The tablet that controls a surveying instrument gets dropped on kerbs and laid face down on concrete. Its corners need protecting. This part serves the upper right corner and, turned half round, the lower left one.

- Case: 134 x 214 x 31 mm, 0.7 kg with contents. Corner radius 10 mm; the edges are rounded by 2.8 mm in front and 7 mm behind. The short sides bulge by 3.5 mm.
- A seam runs round the case 9 mm behind the front. The part may be fixed to the rear half only.
- In front, only a rim 5 mm wide may be covered. The glass inside it lies 1 mm below the rim.
- On the back, near the lower left corner, a charging socket begins 32 mm from the long side, its middle 17 mm from the end. A plug must go in.
- Also on the back, one of the case's screws lies under the part, sunk in a hole 6.6 mm wide, 13 mm from the long side and 16 mm from the end.
- It must not come off in the hand.
- Sun, rain, -20 to 50 °C. 4,000 a year.

I want a soft skin that grips the corner on every side, so it is compression moulded in EPDM, which stands sun and frost. The rubber wraps round front, back and both edges. A hard plastic of that shape would drag on its core, which could only slide out toward the middle of the tablet, between two parallel faces without draft, but rubber stretches off.

The skin is 1.4 mm thick and follows the case exactly, so it can be bonded to the rear half over its whole area. It reaches about 26 mm along the short side and 44 mm along the long one. On the back it ends 7 mm before the charging socket, which leaves room for a plug. It covers the case's screw there, so it is bonded on after the case is closed. To open the case, it must be peeled off and a new one bonded on afterwards.

In front it covers only the 5 mm rim. There it stands 1.4 mm above the rim, so 2.4 mm above the glass, and the tablet can lie face down on its corners.

At 1.4 mm the rubber spreads a knock and prevents scuffs, but it absorbs little of a real fall. That needs a drop test.

CAD program (build123d, mm):

```python
"""Right bumper, in its place on the upper right corner.

The origin is the middle of the case's front, level with the rim; X points to the right, Y up the face and Z out of it.
"""

from functools import cache
from build123d import *

SIDES = (1, -1)
DRAFT = 1  # on castings and mouldings
TABLET, TABLET_CROWN, TABLET_CORNER = (134, 214, 31), 3.5, 10
TABLET_SPLIT = -9
TABLET_RIM = 5
TABLET_EDGES = (2.8, 7)
BUMPER_T, BUMPER_REACH = 1.4, (42, 63)  # the bumpers begin at these x and y
ADD, CUT, KEEP = Mode.ADD, Mode.SUBTRACT, Mode.INTERSECT


def block(xs, ys, zs, mode=ADD):
    """A box between two values on each axis."""
    with Locations((sum(xs) / 2, sum(ys) / 2, sum(zs) / 2)):
        Box(*(abs(b - a) for a, b in (xs, ys, zs)), mode=mode)


def tablet_outline(inset, z=0):
    x, y = TABLET[0] / 2 - inset, TABLET[1] / 2 - inset
    with BuildSketch(Plane.XY.offset(z)) as outline:
        with BuildLine():
            for s in SIDES:
                ThreePointArc((s * x, s * (y - TABLET_CROWN)), (0, s * y), (-s * x, s * (y - TABLET_CROWN)))
                Line((-s * x, s * (y - TABLET_CROWN)), (-s * x, s * (TABLET_CROWN - y)))
        make_face()
        fillet(outline.vertices(), TABLET_CORNER - inset)
    return Sketch([f if f.normal_at().Z > 0 else -f for f in outline.sketch.faces()])


@cache
def tablet_half(inset, way):
    """The skin in front of (way = 1) or behind (way = -1) the case's seam."""
    reach, radius = (-TABLET_SPLIT, TABLET_EDGES[0]) if way > 0 else (TABLET[2] + TABLET_SPLIT, TABLET_EDGES[1])
    with BuildPart() as half:
        extrude(tablet_outline(inset), amount=reach - inset, taper=DRAFT)
        fillet(half.edges().group_by(Axis.Z)[-1], radius - inset)
    return Pos(0, 0, TABLET_SPLIT) * Rot(90 - 90 * way, 0, 0) * half.part


def bumper_zone(side):
    block((side * BUMPER_REACH[0], side * 80), (BUMPER_REACH[1], 120), (-40, 10), KEEP)


def bumper(side):
    """The upper corner on that side; turned half round it serves the opposite lower corner."""
    add([tablet_half(-BUMPER_T, way) for way in SIDES])
    bumper_zone(side)
    add([tablet_half(0, way) for way in SIDES], mode=CUT)
    extrude(tablet_outline(TABLET_RIM, -1), amount=5, mode=CUT)


with BuildPart() as corner:
    bumper(1)

result = corner.part
```
